Under the table of a small router, this part passes the push of the lead screw to the table. It holds two brass nuts with a spring between them that takes up the play.

- Datum: the table's underside, on the centre of a 6.2 mm slot with 1.6 mm lips. The slot runs across the screw. Two M5 x 10 screws go into it, 17 mm each side of the screw.
- The screw is 8 mm, with its axis 20 mm below the table.
- Each nut has a knurled 10 mm barrel, 8.5 long, and a flange 22 mm across, 3.5 thick, with two flats 13 mm apart. The pair spans 26 mm, flanges outwards.
- One nut is fixed. The other must slide but not turn.
- The spring is 12.6 mm across and 10.5 long when fitted, and pushes with 22 N.
- Thrust is up to 120 N both ways.
- Neighbours begin 31 mm to each side.
- Production is 5,000 a year.

All the nut work is done by one stepped hole along the screw's axis, in a 30 mm long ABS moulding. The fixed nut's flange drops into a recess at one end, and its barrel presses into a seat bored to 9.92 mm. From the other end comes a pocket shaped like the flange, with a little play. Its flats stop the second nut from turning and let it follow the spring. A bridge across the pocket grips the rest of the fixed barrel and gives the spring its seat.

I stand the flanges upright, with the flats facing sideways. The post can then be 21 mm wide and still have over 3.5 mm of wall beside the pocket at the screw's height. Under the post's rounded end it thins to 2 mm, at the pocket's two corners farthest from the table.

At 120 N the foot sees 120 x 20 = 2,400 N mm of tilt. Two M5 screws at a gentle 500 N each resist 1,000 x 15 = 15,000. Two 1.2 mm tongues in the slot keep the block square to the screw.

The part in build123d (millimetres):

```python
"""Nut seat, drawn upside down: its foot meets the table at z = 0, and the screw's axis runs along y at z = 20."""

import math
from build123d import *

SLOT_MOUTH = 6.2
M5_CLEAR = 5.5
LEAD_IN = 0.5
DRAFT = 1
DEEP_DRAFT = 0.6
WALL = 3
BOSS_WALL = 2.2
AXIS_H = 20
NUT_L = 12
NUT_BARREL = 10
NUT_SEAT = 9.92  # bored; it grips the whole of the knurled barrel
NUT_FLANGE_D = 22
NUT_FLANGE_T = 3.5
NUT_FLATS = 13
NUT_PLAY = 0.2
NUT_WALL = 4  # behind the flange, beside the seat
NUT_FLOOR = NUT_FLANGE_T + NUT_WALL
BLOCK_W = 21
FOOT_W = 46
FOOT_T = 5
FOOT_HOLES = 34
NUT_SEAT_L = 30
NUT_SEAT_DROP = 4
TONGUE_H = 1.2
TONGUE_W = SLOT_MOUTH - 0.3
TONGUE_DRAFT = 5
FOOT_TONGUE = 5
X, Y, Z = Vector(1, 0, 0), Vector(0, 1, 0), Vector(0, 0, 1)


def tan(degrees):
    return math.tan(math.radians(degrees))


def frame(origin, z, x):
    """A place with its own z and x axes along the given directions."""
    return Plane(origin, x_dir=x, z_dir=z).location


def facing_down(z):
    """A sketch plane at that height, looking down; y keeps its direction."""
    return Plane((0, 0, z), x_dir=-X, z_dir=-Z)


def turned(*points):
    """The solid of revolution about Z with this outline of (radius, z)."""
    with BuildPart() as solid:
        with BuildSketch(Plane.XZ):
            Polygon(*points, align=None)
        revolve(axis=Axis.Z)
    return solid.part


def seat(d, depth):
    """A bore from z = 0 along +z, with a lead-in at its mouth."""
    return turned((0, 0), (d / 2 + LEAD_IN, 0), (d / 2, LEAD_IN), (d / 2, depth), (0, depth))


def cored(d, depth, angle=DRAFT):
    """A moulded hole from z = 0 along +z, d across at its far end."""
    return turned((0, 0), (d / 2 + depth * tan(angle), 0), (d / 2, depth), (0, depth))


def pillow_section(width, drop=0):
    """A foot with a round-topped post on it; the axis lies AXIS_H over the foot."""
    with BuildSketch() as section:
        Trapezoid(FOOT_W, FOOT_T, 90 - DRAFT, align=(Align.CENTER, Align.MIN))
        with BuildLine():
            lean = Vector(width / 2, 0).rotate(Axis.Z, DRAFT) + Vector(0, AXIS_H + drop)
            root = lean.X + lean.Y * tan(DRAFT)
            Polyline((-lean.X, lean.Y), (-root, 0), (root, 0), (lean.X, lean.Y))
            ThreePointArc((lean.X, lean.Y), (0, AXIS_H + drop + width / 2), (-lean.X, lean.Y))
        make_face()
        fillet(section.vertices().filter_by_position(Axis.Y, FOOT_T - 0.1, FOOT_T + 0.1), 0.8)
    return section.sketch


def pillow(width, front, rear, drop=0):
    """The solid body, from y = front to rear, with its two screw holes."""
    with BuildPart() as block:
        with BuildSketch(Plane.XZ.offset(-front)):
            add(pillow_section(width, drop))
        extrude(amount=front - rear)
        with GridLocations(FOOT_HOLES, 0, 2, 1):
            add(cored(M5_CLEAR, FOOT_T), mode=Mode.SUBTRACT)
    return block.part


def foot_tongues():
    """Two tongues under a foot key it in the table's slot"""
    with BuildPart() as tongues:
        with BuildSketch(facing_down(0)):
            with GridLocations(BLOCK_W, 0, 2, 1):
                Rectangle(FOOT_TONGUE, TONGUE_W)
        extrude(amount=TONGUE_H, taper=TONGUE_DRAFT)
    return tongues.part


def flange_outline(play=0.0):
    with BuildSketch() as outline:
        Circle(NUT_FLANGE_D / 2 + play)
        Rectangle(NUT_FLATS + 2 * play, 2 * NUT_FLANGE_D, mode=Mode.INTERSECT)
    return outline.sketch


def nut_room(length, bore=seat):
    """Along +z: the fixed nut's recess and seat, then the pocket that keys the sliding nut."""
    depth = length - NUT_FLOOR
    with BuildPart() as room:
        extrude(facing_down(length) * flange_outline(NUT_PLAY / 2 + depth * tan(DEEP_DRAFT)), depth, taper=DEEP_DRAFT)
        with BuildSketch(Plane.XY.offset(NUT_FLOOR)):  # a bridge across the pocket holds the rest of the barrel, and seats the spring
            Rectangle(NUT_FLANGE_D, NUT_BARREL)
            Circle(NUT_BARREL / 2 + BOSS_WALL)
        extrude(amount=NUT_L - NUT_FLOOR, taper=DRAFT, mode=Mode.SUBTRACT)
        extrude(flange_outline(NUT_PLAY), NUT_FLANGE_T, taper=DRAFT)
        with Locations((0, 0, NUT_FLANGE_T)):
            add(bore(NUT_SEAT, NUT_L - NUT_FLANGE_T))
    return room.part


bore = seat

with BuildPart() as block:
    add(pillow(BLOCK_W, -NUT_SEAT_L / 2, NUT_SEAT_L / 2, NUT_SEAT_DROP))
    with Locations(frame((0, -NUT_SEAT_L / 2, AXIS_H), Y, X)):
        add(nut_room(NUT_SEAT_L, bore), mode=Mode.SUBTRACT)
    with BuildSketch():  # cored out from the table's side
        RectangleRounded(BLOCK_W - 2 * WALL, NUT_SEAT_L - 2 * WALL, 1.5)
    extrude(amount=AXIS_H - NUT_FLANGE_D / 2 - BOSS_WALL, taper=DRAFT, mode=Mode.SUBTRACT)
    add(foot_tongues())

result = block.part
```
